Seven dome switches sit on a circuit board under a flexible top skin. I need the layer between board and skin. It sets their distance and keeps spilt liquid out.

Datum: centre of the middle key, in the key plane, mm. Domes are 12 across and 0.8 high, at x -50, -25, 0, 25, 50 on y 0, and at x ±12.5 on y -26. The skin's keys are raised 0.5 inside and must just touch the domes.

The board is 122 x 46, centre (0, -13). It lies flush in a pocket 122.6 x 46.8 of a plastic cover. The skin's corners are (±66, -42) and (±74.5, 32), radius 2, with its front edge bowed to -53 and its rear edge to 22.

The skin is PET, 0.254 thick, and must flex freely: it may add about 2 N at 0.5 travel. Air under a pressed key needs somewhere to go. It is wiped round with ethanol. 6,000 a year.

The thickness follows from the stack: a 0.8 mm dome less the 0.5 mm raised key leaves 0.3 mm. That must include the adhesive, or the keys stand clear of the domes: 0.2 mm PET film with 0.05 mm of adhesive on each face joins skin, board and cover in one step. It is flat, so a steel-rule die cuts it.

The outline is the same as the skin's. It passes the board's pocket by more than 5 mm all round, and that band, stuck to the cover, is the barrier against spills.

Each dome stands in a 22 mm hole, much wider than the dome itself, so that the skin bends over a long span and stays soft. At 25 mm pitch this leaves 3 mm between neighbouring holes. A channel 3 mm wide joins the holes of each row, so air from a pressed key moves to its neighbours and no vent has to open at the edge. One rule cuts each row with its channel.

The part in CadQuery (millimetres):

```python
"""Spacer."""

import cadquery as cq

SPACER_T = 0.3
OVERLAY_REAR, OVERLAY_REAR_MID, OVERLAY_FRONT, OVERLAY_FRONT_MID = (74.5, 32), 22, (66, -42), -53
KEY_PITCH, KEY_ROW = 25, -26
KEYS = [(k * KEY_PITCH, 0) for k in range(-2, 3)] + [(side * KEY_PITCH / 2, KEY_ROW) for side in (-1, 1)]
KEY_SPAN = 22  # the film lies free this far across each key, so that it bends with 2 N and lets the dome click
VENT_W = 3  # channels that let the air out from under a pressed dome


def left(point):
    return (-point[0], point[1])


overlay = (
    cq.Workplane("XY")
    .moveTo(*left(OVERLAY_FRONT))
    .threePointArc((0, OVERLAY_FRONT_MID), OVERLAY_FRONT)
    .lineTo(*OVERLAY_REAR)
    .threePointArc((0, OVERLAY_REAR_MID), left(OVERLAY_REAR))
    .close()
    .extrude(SPACER_T)
    .edges("|Z")
    .fillet(2)
)

result = overlay.cut(cq.Workplane("XY").pushPoints(KEYS).circle(KEY_SPAN / 2).extrude(SPACER_T))
for x, y in (KEYS[0], KEYS[-1]):
    result = result.cut(cq.Workplane("XY").center(0, y).rect(2 * abs(x), VENT_W).extrude(SPACER_T))
```
